Electricians pull the meter's display off by hand to reach the terminals, and put it back at any quarter turn. We need its round case. Heights are from the deck it stands on, x and y from its axis, in mm.

- Four deck hooks, 8 wide at the deck and 7.3 at the barbs, at 45° to x and y: inner faces at radius 41, barbs in to radius 39.7 at height 16.85, undersides sloping 45°.
- Display board: 77 across, front at 8.7, holes of 2.4 at (-19.5, ±28) and (27, ±18).
- LCD: 28 x 64 glass centred on (2, 0), up to 16.2.
- Keys: 12 square at x -22.5, y 0 and ±16, faces at 17. Their 14 square rims end at 14.6 and need 0.4 play.
- Housing mouth: 87.6 across, at 13.
- The cover leaves 94 across and 17.5 high.

A clear foil is stuck on the front. Air outside is -30 to 50 °C. Yearly need: 3,000.

The case is snapped on and off by hand and sits in a closed housing in the sun, so I use polycarbonate, which is tough and stays stiff when warm. Moulding forms openings, bosses and catches in one shot, with 2 mm walls.

The front is at 17 mm, level with the keys. Its inner face at 15 mm gives the rims their 0.4 mm of play. The key openings are 12.5 mm square, so each rim is held by 0.75 mm a side.

The foot tapers by 1.4 mm over 2.5 mm to lead the case between the hooks. Four notches in the front edge, 8 mm wide, take the barbs and fix the quarter turns. Each barb overlaps the edge by 1 mm, and its slope lets go on a firm pull.

For that pull, two ledges reach out to 46.5 mm radius, 2.5 mm above the housing's mouth. They lie midway between hooks at every quarter turn. Four bosses take 2.2 mm tapping screws through the board.

The model, in build123d:

```python
"""Display case. Its tapered foot leads it in between the hooks; two ledges over the housing's mouth pull it out."""

from build123d import *

UP = (Align.CENTER, Align.CENTER, Align.MIN)
PLASTIC = 2
HOOK_W = 8
CATCH_R = 39.5
CATCH_Z = 15.8
HOOK_ANGLES = (45, 135, 225, 315)
CASE_R, CASE_H, LCD_X, LCD_VIEW = 41, 17, 2, (28, 64)
CASE_LEAD, CASE_LEAD_H, GRIP_R, GRIP_T, GRIP_ARC, GRIP_ANGLES = 1.4, 2.5, 46.5, 1.5, 30, (90, 270)
KEY_X, KEY_Y, KEY_W = -22.5, (16, 0, -16), 12
KEY_RIM = 1.6
KEY_PLAY = 0.4
SWITCH_H = 4.3
DISPLAY_SCREWS = [(-19.5, -28), (-19.5, 28), (27, -18), (27, 18)]
DISPLAY_Z = CASE_H - PLASTIC - KEY_PLAY - KEY_RIM - SWITCH_H


def profile(*points):
    """A closed outline of (radius, height) points in the XZ plane."""
    with BuildSketch(Plane.XZ) as section:
        with BuildLine():
            Polyline(*points, close=True)
        make_face()
    return section.sketch


def grip_arcs(*points):
    """A radial section, swept along each of the display's two finger ledges."""
    with BuildPart() as arc:
        revolve(profile(*points), Axis.Z, GRIP_ARC)
    return [Rot(0, 0, angle - GRIP_ARC / 2) * arc.part for angle in GRIP_ANGLES]


ceiling, inside, ledge, lean = CASE_H - PLASTIC, CASE_R - PLASTIC, CASE_H - GRIP_T, 0.3
with BuildPart() as case:
    revolve(profile((0, ceiling), (inside - lean, ceiling), (inside, 0), (CASE_R - CASE_LEAD, 0), (CASE_R, CASE_LEAD_H),
                    (CASE_R - lean, CASE_H), (0, CASE_H)), Axis.Z)
    fillet(case.edges().filter_by(GeomType.CIRCLE).group_by(Axis.Z)[-2], 0.6)
    add(grip_arcs((CASE_R - 1, CASE_LEAD_H), (CASE_R, CASE_LEAD_H), (CASE_R + lean, ledge), (GRIP_R, ledge), (GRIP_R, CASE_H), (CASE_R - 1, CASE_H)))
    with Locations([(*at, DISPLAY_Z) for at in DISPLAY_SCREWS]):
        Cone(2.3, 2.4, ceiling - DISPLAY_Z, align=UP)
        fillet(case.edges(Select.LAST).filter_by(GeomType.CIRCLE).group_by(Axis.Z)[-1], 0.5)
        Cone(0.9, 0.82, ceiling - DISPLAY_Z + 0.6, align=UP, mode=Mode.SUBTRACT)
    with BuildSketch(Plane.XY.offset(ceiling)):
        with Locations((LCD_X, 0)):
            RectangleRounded(LCD_VIEW[0] + 0.6, LCD_VIEW[1] + 0.6, 0.5)
        with Locations([(KEY_X, y) for y in KEY_Y]):
            RectangleRounded(KEY_W + 0.5, KEY_W + 0.5, 1.25)
    extrude(amount=PLASTIC, mode=Mode.SUBTRACT)
    with Locations([Rot(0, 0, angle) * Pos(CATCH_R, 0, CATCH_Z) for angle in HOOK_ANGLES]):
        Box(PLASTIC, HOOK_W, PLASTIC, align=(Align.MIN, Align.CENTER, Align.MIN), mode=Mode.SUBTRACT)

result = case.part
```
